Between a robot cleaner's moving brush hood and its removable dust bin stands a fixed frame that both seal against. x from the middle, z from the floor, depth rearward from the frame's front face.

- Chassis: two upright slots, open at the top, outer edges 99.3 apart, floors at z 16, 1.7 thick there and 2.6 at z 58. Between them the wall is open for 92.
- The deck's underside at z 71 closes the slots.
- Bin: inlet 68 × 18, centred at z 37. Its front is 4.8 deep; below z 20 its tank is 6.7 deep. A finger tab on its lid, 30 wide in the middle, z 68 to 70, reaches forward to 0.7 deep.
- A foam ring, 80 × 30, sits between frame and bin and pushes forward with 12 N.
- Hood: a rubber lip, 83 × 32, centred at z 36.5, wipes on the front. It swings about an axis 77 ahead at z 36.5, 4.5 degrees up and 1.9 down.
- Free ahead: 5 mm below z 18, within x ±43.
- 60,000 a year.

The foam's 12 N is the real load. A bare 1.6 plate with this window, held only at its edges, would bow by about 6 mm and open the seal. So I mould the frame in ABS with a foot 10 deep along the bottom and two ribs, 2.6 high, behind the upper part. They stay clear of bin and tank.

The plate drops into the slots. Two legs reach up to z 70.9, where the deck keeps them down. The slots widen upward, so a thin wedge on each edge, 0.4 at z 58, takes up their front slope.

As the hood rises, its lip swings on an arc, and the upper edge moves 1.5 forward while it climbs 6. Above the window a ramp follows that arc, so the lip stays in touch. The foot's top is at z 17.6, just under the lip's lowest place.

The part in CadQuery (millimetres):

```python
"""Throat frame. Stands in two slots of the chassis; the deck holds its legs down. Above the window a ramp follows the arc of the upper edge of the hood's lip.
A foot and two ribs keep it flat under the seal, and a wedge on each edge takes up the draft of its slot.
The part is drawn with y up from the floor and z forward from the front face, so that depth counts as -z.
Names that end in _Y or _Z, FLOAT_PIVOT, and the y and z swung about it keep the cleaner's axes: y rearward from its middle, z up from the floor."""

from math import cos, radians, sin, tan
import cadquery as cq

SIDES = (1, -1)  # left, right


def swung(point, pivot, angle):
    """A point of a plane, turned about a pivot."""
    u, v, a = point[0] - pivot[0], point[1] - pivot[1], radians(angle)
    return pivot[0] + u * cos(a) - v * sin(a), pivot[1] + u * sin(a) + v * cos(a)


DRAFT = 0.6
LEAN = tan(radians(DRAFT))
RIB_BLEND = 0.6
DECK = 78
PANEL_T = 4
DECK_T = 3
COVER_TOP = DECK - PANEL_T
ROOF = COVER_TOP - DECK_T
RIB_TOP = 58
THROAT = (74, 17)
THROAT_Z = 36.5
FRAME_X, FRAME_Y, FRAME_T, FRAME_LOW, FRAME_TOP, FRAME_GUIDE_X = 49.5, 34.3, 1.6, 16, 62, 46
FLOAT_PIVOT = (-43, THROAT_Z)
FLOAT = 4.5


def plate(x, y0, y1, r):
    """A piece of the frame's thickness, x to each side of the middle, with rounded corners."""
    return (
        cq.Workplane("XY", origin=(0, (y0 + y1) / 2, -FRAME_T))
        .rect(2 * x, y1 - y0)
        .extrude(FRAME_T)
        .edges("|Z")
        .fillet(r)
    )


INLET, INLET_Z = (THROAT[0] - 6, THROAT[1] + 1), THROAT_Z + 0.5
THROAT_SEAL = (INLET[0] + 12, INLET[1] + 12, 4)
FRAME_RIB, FRAME_FOOT, FRAME_FOOT_X = 2.6, (4, 4.4), 42.5  # height of the ribs; of the foot ahead and behind; half its length ahead, within the free x ±43

edge, rib_x, half = THROAT_Z + 16, FRAME_GUIDE_X - 0.5, FRAME_T / 2
y, z = swung((FRAME_Y, edge), FLOAT_PIVOT, FLOAT)

# ramp, plate and openings
frame = (
    cq.Workplane("YZ")
    .workplane(offset=6 - FRAME_X)
    .polyline([(edge, 0), (FRAME_TOP, 0), (z, FRAME_Y - y)])
    .close()
    .extrude(2 * (FRAME_X - 6))
    .union(plate(FRAME_X, FRAME_LOW, ROOF - 0.1, 1))
    .cut(plate(FRAME_X - 6, FRAME_TOP, DECK, 3))
    .cut(plate(INLET[0] / 2, INLET_Z - INLET[1] / 2, INLET_Z + INLET[1] / 2, 2))
)

# foot ahead
frame = frame.union(
    cq.Workplane("XY", origin=(0, FRAME_LOW + half, 0))
    .rect(2 * FRAME_FOOT_X, FRAME_T)
    .extrude(FRAME_FOOT[0], taper=DRAFT)
)

# foot and ribs behind
rib_y = INLET_Z + THROAT_SEAL[1] / 2 + 1 + half
for level, height in ((FRAME_LOW + half, FRAME_FOOT[1]), (rib_y, FRAME_RIB), (FRAME_TOP - half, FRAME_RIB)):
    frame = frame.union(
        cq.Workplane("YX", origin=(0, level, -FRAME_T))
        .rect(FRAME_T, 2 * rib_x)
        .extrude(height, taper=DRAFT)
    )

# inside corners along the foot and the ribs
corners = [
    cq.Vector(0, FRAME_LOW + FRAME_T, 0),
    cq.Vector(0, FRAME_LOW + FRAME_T, -FRAME_T),
    cq.Vector(0, rib_y - half, -FRAME_T),
    cq.Vector(0, rib_y + half, -FRAME_T),
    cq.Vector(0, FRAME_TOP - FRAME_T, -FRAME_T),
]
frame = (
    frame.edges("|X")
    .filter(lambda e: any((e.Center() - corner).Length < 0.05 for corner in corners))
    .fillet(RIB_BLEND)
)

# wedges
for s in SIDES:
    frame = frame.union(
        cq.Workplane("YZ")
        .workplane(offset=s * rib_x)
        .polyline([(FRAME_LOW + 1, 0), (RIB_TOP, 0), (RIB_TOP, (RIB_TOP - FRAME_LOW - 1) * LEAN)])
        .close()
        .extrude(s * (FRAME_X - rib_x))
    )

result = frame
```
